A double-acting cylinder with a 110 mm bore needs its piston; 40 are built a year. The rod ends in an M48 × 2 thread, 44 mm long; a neck 6 mm long and 45 mm in diameter parts it from a shoulder of 63 mm diameter. Between the end stops the stroke leaves 55 mm for the piston. One compact seal with its own guide rings, 110 × 96 × 31 mm, works both ways. Oil acts at up to 30 MPa on either face, so the rod is pulled with up to 186 kN. Fitters assemble the piston on the rod outside the tube, and it must never work loose or let oil past its thread.

I turn it from C45 bar and screw it straight on to the rod, which saves a separate nut and its length. Pulling, 186 kN on 44 mm of M48 thread is about 40 MPa of shear, as the rod's thread fills only three quarters of the 46 mm cylinder on which it would strip. Pushing, the face bears on the rod's shoulder with some 190 MPa, which C45 stands and a softer iron might not.

The body is 109.4 mm in diameter, so steel never touches the bore: the guide rings in the seal carry it. The seal's groove is 31 mm wide and 96 mm at its floor, and leaves a 12 mm land at each end. The outer edges are chamfered 2 mm.

Two blind holes, 8 mm wide and 10 mm deep, in the free face take a pin spanner that draws the piston hard against the shoulder. Anaerobic sealant then locks the thread and closes it to oil.

The part in build123d (millimetres):

```python
"""Piston 110."""

import math
from collections import namedtuple
from build123d import *

SIDES = (-1, 1)
HOSE = {12: 21, 16: 24, 19: 28}  # outside diameter by bore: ISO 18752 compact spiral hose for 35 MPa, which bends to radii of 90, 100 and 120
Ram = namedtuple("Ram", "name bore rod pin closed stroke speed sense hose")  # a double-acting cylinder, the way that it turns its link as it runs out, and its hoses
LIFT = Ram("Lift", 110, 65, 60, 914, 531, 110, 1, HOSE[16])
RAM_PISTON = 55


def polar(r, angle, about=(0, 0)):
    return about[0] + r * math.cos(math.radians(angle)), about[1] + r * math.sin(math.radians(angle))


def heading(a, b):
    return math.degrees(math.atan2(b[1] - a[1], b[0] - a[0]))


def half(*points):
    """Half the section of a turned piece, from (radius, z); a third number chamfers that corner, a negative one rounds it."""
    corners = []
    for before, point, after in zip(points[-1:] + points, points, points[1:] + points[:1]):
        corners += [polar(point[2], heading(point, other), point) for other in (before, after)] if point[2:] > (0,) else [point[:2]]
    with BuildSketch(Plane.XZ) as sketch:
        Polygon(*corners, align=None)
        for r, z, size in (p for p in points if () < p[2:] < (0,)):
            fillet(sketch.vertices().sort_by_distance((r, z))[0], -size)
    return sketch.sketch


def drilling(d, depth):
    """A blind hole that goes down from z = 0, with the drill's point."""
    with BuildPart() as hole:
        revolve(half((0, 0), (0, -depth - 0.3 * d), (d / 2, -depth), (d / 2, 0)), Axis.Z)
    return hole.part


def on(origin, z=(0, 0, 1), x=None):
    """A place whose z, and x, point those ways."""
    return Plane(origin, x_dir=x or ((1, 0, 0) if abs(z[0]) < 1e-9 else (0, 1, 0) if abs(z[1]) < 1e-9 else (0, 0, 1)), z_dir=z).location


CUT = Mode.SUBTRACT


def rod_thread(ram):
    return {50: 36, 60: 45, 65: 48}[ram.rod]


ram = LIFT

b, r = ram.bore / 2, rod_thread(ram) / 2
with BuildPart() as part:
    revolve(half((r, 0, 1.5), (b - 0.3, 0, 2), (b - 0.3, 12), (b - 7, 12), (b - 7, 43), (b - 0.3, 43), (b - 0.3, RAM_PISTON, 2), (r, RAM_PISTON, 0.5)), Axis.Z)
    with Locations(*(on((0, s * (b - 14), 0), (0, 0, -1)) for s in SIDES)):  # a pin spanner draws it against the rod's shoulder
        add(drilling(8, 10), mode=CUT)

result = part.part
```
